Covers and skirts of 1.5 mm steel on a small cart must show no fastener outside. We need one standard tab that joins their inner faces to the frame.

The frame offers the flat underside of a plate whose edge is 6.5 mm from the cover's inner face. M5 threads are 16.5 mm from that face. The screws are driven from below and have flanged heads, 11.8 mm across. Some tabs must rise from this level along the cover and others hang down from it, with the same part. The frame is welded, and its threads can be 1.5 mm away from where the cover wants them.

Loads are small: the cover's weight and a knock now and then. Each cart uses 26, which makes 5,200 a year.

An angle does it: one leg flat on the cover, one foot under the frame plate. Turned over, the same piece serves with its leg up or down.

The foot is 26 mm long, with an 8 mm hole 16.5 mm from the cover. Round an M5 screw that gives 1.5 mm of float every way. The 11.8 mm head still covers the hole at the end of that float, by 0.4 mm. Beyond the hole 5.5 mm of metal remains.

The leg is 24 mm high and 30 mm wide, enough flat area for spot welds, which leave the outside of the cover nearly unmarked. At 2 mm thick the leg takes up little of the 6.5 mm beside the frame plate.

DC01 bends and spot welds easily. The piece is laser cut and folded once. Even at 5,200 a year such a simple shape needs no press tool of its own, and it is painted together with its cover.

The model, in CadQuery:

```python
"""Cover clip. Spot welded inside a cover, whose inner face is at x = 0.."""

import cadquery as cq

CLIP_T, CLIP_W, CLIP_FOOT, CLIP_LEG, CLIP_HOLE = 2, 30, 26, 24, 16.5
COVER_HOLE = 8  # lets each cover float 1.5 on the welded frame

BEND = 2 * CLIP_T  # outside radius of the bend, the inside radius being CLIP_T

clip = (
    cq.Workplane("XZ")
    .moveTo(-CLIP_FOOT, 0)
    .lineTo(-BEND, 0)
    .tangentArcPoint((0, BEND), relative=False)
    .lineTo(0, CLIP_LEG)
    .lineTo(-CLIP_T, CLIP_LEG)
    .lineTo(-CLIP_T, BEND)
    .tangentArcPoint((-BEND, CLIP_T), relative=False)
    .lineTo(-CLIP_FOOT, CLIP_T)
    .close()
    .extrude(CLIP_W / 2, both=True)
    .faces("<Z")
    .workplane(origin=(-CLIP_HOLE, 0, 0))
    .hole(COVER_HOLE)
)

result = clip
```
